At nose and tail, a quadcopter's bottom plate needs a support that also shields its edge from knocks. The craft's other feet are 3 mm high, so the plate's underside lies 3 mm above the ground. The plate is 3.5 mm thick.

From the craft's centre line and middle, the plate ends at y = 82.5 for x up to 5 mm, then slants out to y = 86 between x = 8.5 and 15; the other half is its mirror image. Two M2 screws come up at (±13.5, 82.7). Each head, 3.8 mm wide and 1.2 mm high, bears on a steel sleeve of 3 mm outside diameter and 1.5 mm length that touches the plate. Beyond x = ±14.5 a guard comes down to 3.6 mm above the ground.

A bad landing may put 68 N on one end, and chair legs and table edges get hit nose first. Both ends use the same piece, 10,000 a year in all.

Knocks and floor contact ask for a tough, soft plastic, and the shape is simple to mould, so I choose TPU.

The body is a 3 mm thick bar, 33 mm wide, that joins both screws and stands level with the other feet. Each screw head is sunk in a 4.2 mm recess, 1.5 mm deep, and stays 0.3 mm off the ground. A 2.9 mm hole above it grips the steel sleeve, which takes the screw's force.

Along the outer edge a lip rises 3 mm beside the plate, with 0.1 to 0.2 mm of play at its root. There it is 1.1 to 1.3 mm thick at its straight parts, and it follows the plate's step. A chair leg now meets the lip before the laminate. The lip stops 0.5 mm below the plate's upper face. It also ends at x = ±14.2, because the guard comes down just beyond.

TPU clings to a mould, and upright walls, up to 6 mm high at the outer edge, would drag on it. So the outer walls and the lip have at least 1° of draft, up and down from the level of the plate's underside, where the mould parts. Over 3 mm of height that takes 0.05 mm off each side, and 0.07 mm off the lip's slanted inner faces. The lip's top is still about 1 mm thick at its thinnest. The recesses and the sleeves' holes stay straight: each is only 1.5 mm deep, and the soft plastic gives way as it leaves their pins.

The model, in CadQuery:

```python
"""Skid. The tail skid, whose lip guards the edge of the bottom plate; the nose has the same."""

import cadquery as cq

FOOT_T = 3
END_POST = (13.5, 82.7)
BOTTOM_END = [(0, 82.5), (5, 82.5), (8.5, 86), (15, 86), (17.2, 81), (20.5, 75)]
SKID = [(0, 84), (4.5, 84), (8, 87.2), (15, 87.2), (16.6, 84.5), (16.6, 81), (14.8, 78.4), (8.5, 78.4), (6.5, 77.4), (0, 77.4)]
SKID_LIP_X, SKID_LIP_H, RECESS_D = 14.2, 3, 4.2
SKID_DRAFT, SKID_SLOPE = 1, 0.0175  # up and down from the plate's underside, where the mould parts: in degrees, and as a slope
LIMITER_D, LIMITER_L, LIMITER_GRIP = 3, 1.5, 0.1  # steel sleeves carry the screw heads' load through feet and skids
RECESS_H = FOOT_T - LIMITER_L  # the sleeve takes up the rest of the height


def whole(half):
    """The full outline from its right-hand half."""
    return half + [(-x, y) for x, y in reversed(half) if x]


corners = whole(SKID[1:-1])
skid_plan = cq.Sketch().polygon(corners + corners[:1]).vertices().fillet(0.8).reset()

plate_end = cq.Workplane("XY").polyline(whole(BOTTOM_END[1:])[::-1]).close().offset2D(0.1, "intersection").val()
lip_room = (
    cq.Sketch()
    .push([(0, END_POST[1] + 5)])
    .rect(2 * SKID_LIP_X, 10)
    .reset()
    .face(plate_end, mode="s")
    .faces()
    .val()
    .moved(cq.Location((0, 0, FOOT_T)))
)

# The lip: its outside is drawn downward like the bar's and mirrored up, its inside and its ends lean away from plate and guards
parting = cq.Workplane("XY", origin=(0, 0, FOOT_T))
lip = parting.placeSketch(skid_plan).extrude(-SKID_LIP_H, taper=SKID_DRAFT).mirror("XY", (0, 0, FOOT_T))
for side in (1, -1):
    lean = cq.Vector(side * SKID_SLOPE, SKID_SLOPE, 1) * (2 * SKID_LIP_H)
    lip = lip.intersect(cq.Workplane(obj=cq.Solid.extrudeLinear(lip_room, lean)))

# The bar
bar = cq.Workplane("XY", origin=(0, 0, FOOT_T)).placeSketch(skid_plan).extrude(-FOOT_T, taper=SKID_DRAFT)
underside = cq.Workplane(cq.Plane(origin=(0, 0, 0), xDir=(1, 0, 0), normal=(0, 0, -1)))
skid = (
    bar.union(lip)
    .copyWorkplane(underside)
    .pushPoints([(END_POST[0], -END_POST[1]), (-END_POST[0], -END_POST[1])])
    .cboreHole(LIMITER_D - LIMITER_GRIP, RECESS_D, RECESS_H)
)

result = skid
```
